On top of a truck's tubular steel arch sits a sheet-metal hood with the navigation sensor. This part joins the two and also supports a sensor hanger. The datum is the middle of the arch's top; forwards is positive.

- The arch's top is 80 mm deep, fore and aft, and flat for 102 mm to each side. Cables rise through a 44 mm hole at the datum.
- The hood spans -85 to 91 mm, with walls 82 mm either side. Outward flanges reach 98 mm either side, but only as far forward as 67 mm.
- The flanges have holes for M4 screws at -61 and 29 mm, 91 mm either side.
- The hanger's two 5 mm arms lie level with the arch's top from 64 mm forwards, 43 to 76 mm either side.
- The hood must come off for service and sit firmly, as the sensor steers the truck. 150 a year.

The hood is 176 mm deep but the arch only 80 mm, so something stiff has to bridge the overhang at both ends. A flat 6 mm plate of mild steel does it, laser-cut, welded to the arch and powder-coated with it.

Six millimetres also gives the four M4 threads one and a half diameters of length. The hood then unscrews from above, with no nuts inside the closed arch.

The plate follows the hood's footprint. It is 196 mm wide under the flanges, which stays on the arch's flat, and steps in to 164 mm at 67 mm forwards, where the flanges end. The front reaches 91 mm, so it laps the hanger's arms by 27 mm and they can be welded to its underside. A 44 mm hole continues the arch's cable way.

The model, in build123d:

```python
"""Head plate. The brief's datum, the middle of the arch's top, is at x = 151, y = 0, z = 0; +x is forwards."""

import math
from build123d import *

ARCH_X = 111
ARCH_DEEP = 80
ARCH_TOP = 2000
BOX_X = (66, 242)
BOX_Z = 2006
BOX_HALF = 82
BOX_FOOT = 96
BOX_FOOT_END = 218
BOX_SCREWS = [(x, s * 91) for s in (-1, 1) for x in (90, 180)]
UNDER = (Align.CENTER, Align.CENTER, Align.MAX)


def sin(a):
    return math.sin(math.radians(a))


def cos(a):
    return math.cos(math.radians(a))


def tan(a):
    return sin(a) / cos(a)


def level(points, z):
    return [(x, y, z) for x, y in points]


def outline(*corners):
    """A face through corners (x, y), or (x, y, radius) where the corner is round."""
    points, runs = [Vector(c[0], c[1]) for c in corners], []
    for k, (p, c) in enumerate(zip(points, corners)):
        a, b = (points[k - 1] - p).normalized(), (points[(k + 1) % len(points)] - p).normalized()
        r, half = c[2] if len(c) > 2 else 0, a.get_angle(b) / 2
        runs.append((p + a * r / tan(half), p + (a + b).normalized() * (r / sin(half) - r), p + b * r / tan(half)) if r else (p,))
    edges = []
    for before, run in zip(runs[-1:] + runs, runs):
        edges += [Edge.make_line(before[-1], run[0])] if (before[-1] - run[0]).length > 1e-6 else []
        edges += [Edge.make_three_point_arc(*run)] if len(run) > 1 else []
    face = Face(Wire(edges))
    return face if face.normal_at().Z > 0 else -face


def holes(places, d, depth, sunk=0, lead=0):
    """Holes along -z of each place; sunk is the size of the countersunk screw, lead a chamfer at the mouth."""
    with Locations(*places):
        Cylinder(d / 2, depth, align=UNDER, mode=Mode.SUBTRACT)
        if sunk:
            Cone(d / 2, 1.12 * sunk, 1.12 * sunk - d / 2, align=UNDER, mode=Mode.SUBTRACT)
        if lead:
            Cone(d / 2, d / 2 + lead, lead, align=UNDER, mode=Mode.SUBTRACT)


with BuildPart() as part:
    t = BOX_Z - ARCH_TOP
    half = [(BOX_X[0] - 4, BOX_FOOT + 2, 4), (BOX_FOOT_END, BOX_FOOT + 2, 4), (BOX_FOOT_END, BOX_HALF, 3), (BOX_X[1], BOX_HALF, 2)]
    extrude(outline(*half, *[(x, -y, r) for x, y, r in half[::-1]]), t)
    holes([(ARCH_X + ARCH_DEEP / 2, 0, t)], 44, t)
    holes(level(BOX_SCREWS, t), 4, t)

result = part.part
```
